- In a minimum pressure valve, this piston passes a spring's force to the shutter, and gives way when the compressor's vessel reaches 4.3 bar.
- Distances run from the shutter's seat toward the valve's cap.
- Bore: 32 mm. A 22 mm air outlet opens into its side at 20. The wall is unbroken for a seal from 31 to 44.5; O-ring 26.5 × 3.
- Shutter: its back lies at 5 when shut. Its stem, 7.92 mm across and 17 long, must be able to slide 7 mm out of the piston. A light spring, 5 mm across, behind the stem needs a rest at 28.
- Main spring: 22 mm outside, resting on the piston at 31; 228 N.
- The cap stops the piston at 50.5, after 7 mm of lift.
- Air up to 11.5 bar and 115 °C on the shutter's side; the spring's side is vented.
- 800 machines a year, one piston each.

The piston connects two springs, a shutter and a stop on one axis. It is round throughout, so it is turned from C360 brass, with skirt, groove and shutter guide cut in one holding to keep them in line.

It is 38.5 mm long: from the shutter's back at 5 it ends at 43.5, which leaves the 7 mm of lift.

The first 17 mm are a nose of only 18 mm. Round it the bore has π × (16² − 9²) = 550 mm² for the air, against 380 in the outlet.

The skirt runs at 31.92 mm. Its O-ring groove lies at 33 to 37 when shut and 40 to 44 when open, always on unbroken wall. The cord is squeezed by 13%, so it still slides.

An 8 mm hole, 23 deep, guides the shutter's stem, and a 23 mm recess centres the main spring. The 3 mm web between them separates pressure from vent. The thinnest wall, under the groove, is 1.9 mm.

The model, in CadQuery:

```python
"""Valve piston. Its spring holds the shutter on the seat until the vessel has the pressure to drive the oil.

z = 0 is the nose's face, on the shutter's back and 5 mm from the seat; z runs toward the cap.
Names with _Y or _YS are places along the valve's axis in its housing: the seat is at -140, and they fall toward the cap.
"""

import cadquery as cq

VALVE_SEAT_Y = -140
VALVE_END_Y = -205
VALVE_LIFT = 7
VALVE_BORE = 32
SHUTTER_T = 5
CAP_REACH = 14.5
CHECK_SPRING_YS, VALVE_SPRING_YS = (VALVE_SEAT_Y - 9, VALVE_SEAT_Y - 28), (VALVE_SEAT_Y - 31, VALVE_END_Y - 4)
GROOVE_W = 4
SLIDING_GROOVE_H = 2.6
PISTON_RING_Z = 30

nose, radius = VALVE_SEAT_Y - SHUTTER_T, VALVE_BORE / 2
length = nose - VALVE_END_Y - CAP_REACH - VALVE_LIFT

piston = (
    cq.Workplane("XZ")
    .moveTo(0, 0)
    .lineTo(9 - 0.5, 0)
    .lineTo(9, 0.5)
    .lineTo(9, 17 - 3)
    .tangentArcPoint((9 + 3, 17), relative=False)
    .lineTo(radius - 0.04 - 0.5, 17)
    .lineTo(radius - 0.04, 17 + 0.5)
    .lineTo(radius - 0.04, length - 0.5)
    .lineTo(radius - 0.04 - 0.5, length)
    .lineTo(0, length)
    .close()
    .revolve(360, (0, 0), (0, 1))
)

groove = (
    cq.Workplane("XY", origin=(0, 0, PISTON_RING_Z - GROOVE_W / 2))
    .circle(radius + SLIDING_GROOVE_H)
    .circle(radius - SLIDING_GROOVE_H)
    .extrude(GROOVE_W)
)
check_spring_bore = cq.Workplane("XY").circle(8 / 2).extrude(nose - CHECK_SPRING_YS[1])
valve_spring_bore = (
    cq.Workplane("XY", origin=(0, 0, nose - VALVE_SPRING_YS[0]))
    .circle(23 / 2)
    .extrude(length - (nose - VALVE_SPRING_YS[0]))
)

result = piston.cut(groove).cut(check_spring_bore).cut(valve_spring_bore)
```
